A bed's folding side rail swings on arms and guide links, and this bracket carries one of each under the backrest. Datum is the arm's pivot, with sizes given outward and up. The link's pivot is at (-9, 76). Both pivots are shoulder bolts with M8 ends 10 mm long, undercut for the first 2 mm; the arm runs on one face of the bracket and the link on the other. The bracket hangs from the side face of a 20 x 40 mm steel cross tube, whose underside is 114 mm up. That tube ends 12 mm outward, against the backrest's side tube, which is just as high and runs on past the bracket. The arm turns by about 140°, and its edges must meet the 10 mm heads of two M6 stop screws, at (0.3, 44.7) with the rail up and (-31.7, -8.3) with it down. A push of 500 N at the rail's top pulls on the link with 2.6 kN and presses on the arm's pivot about as hard. 1,200 a year.

Every hole points the same way, so one laser-cut plate in S235 holds both pivots and both stops in their right places to each other. It is tapped, welded to the cross tube and powder-coated.

The bolts set the thickness. Their M8 ends are 10 mm long, and a 10 mm plate takes the whole end while the shoulder seats on its face.

The top laps the tube's side by 32 mm over a width of 31 mm. The outer edge stands only 3 mm from the side tube, too close for a torch, so the weld runs down the inner edge, along the top and along the cross tube's underside, about 90 mm in all. From there the plate runs down past the link's pivot at nearly full width, because the link's pull and the arm's push work against each other between the two pivots. Lower down it narrows behind the upper stop, then spreads inward into a toe that carries the lower one. All corners are rounded.

The model, in CadQuery:

```python
"""Link ear. It laps a cross tube of the backrest."""

import math
import cadquery as cq


def polar(origin, length, angle):
    return origin[0] + length * math.cos(math.radians(angle)), origin[1] + length * math.sin(math.radians(angle))


def turned(point, angle):
    return polar((0, 0), math.hypot(*point), math.degrees(math.atan2(point[1], point[0])) + angle)


LEAD_IN = 0.5
RAIL_BOLT = (14, 8, 10, 6.3, 2, 20, 5, 5, 4)
DECK_TOP = 25
SWING_PIVOT = (408, -129)
SWING_TIP = (62, 169)
LINK_PIVOT = (-9, 76)
SWING_HUB = 15
SWING, OVERSWING = 2 * math.degrees(math.atan2(SWING_TIP[1], SWING_TIP[0])), 1  # degrees; the raised arm can go 1 past the place where a spring pin locks it, so that the pin always drops in
LIMB = 62
SPUR = 12
EAR_T = 10
EAR_TOP = DECK_TOP - 8 - SWING_PIVOT[1]
EAR_OUT = 9
EAR_IN = -22
STOP_HEAD = 10
SWING_STOPS = (turned((40, SWING_HUB + STOP_HEAD / 2), LIMB + OVERSWING), turned((26, -SWING_HUB - STOP_HEAD / 2), SPUR - SWING))


def rounded(corners, thickness):
    """A polygon plate with a radius at each corner that names one."""
    plate = cq.Workplane("XY").polyline([corner[:2] for corner in corners]).close().extrude(thickness / 2, both=True)
    for corner in corners:
        if len(corner) > 2:
            x, y, radius = corner
            plate = plate.edges("|Z").edges(cq.selectors.NearestToPointSelector((x, y, 0))).fillet(radius)
    return plate


EAR_FOOT = [(-40, -17, 8), (12, -12, 11)]  # round the lower stop and the arm's pivot
EAR_PIVOTS = [((0, 0), RAIL_BOLT[1]), (LINK_PIVOT, RAIL_BOLT[1])]
EAR_BORES = EAR_PIVOTS + [(place, 6) for place in SWING_STOPS]

piece = rounded(
    [*EAR_FOOT, (EAR_OUT, EAR_TOP, 3), (EAR_IN, EAR_TOP, 3), (EAR_IN, LINK_PIVOT[1] - 10, 40), (-13, 12, 10), (-40, 1, 8)],
    EAR_T,
)
for centre, diameter in EAR_BORES:
    piece = piece.faces(">Z").workplane(origin=(0, 0, 0)).pushPoints([centre]).hole(diameter)

# lead-in at both ends of every bore
result = piece.edges("%CIRCLE").filter(lambda e: e.IsClosed()).chamfer(LEAD_IN)
```
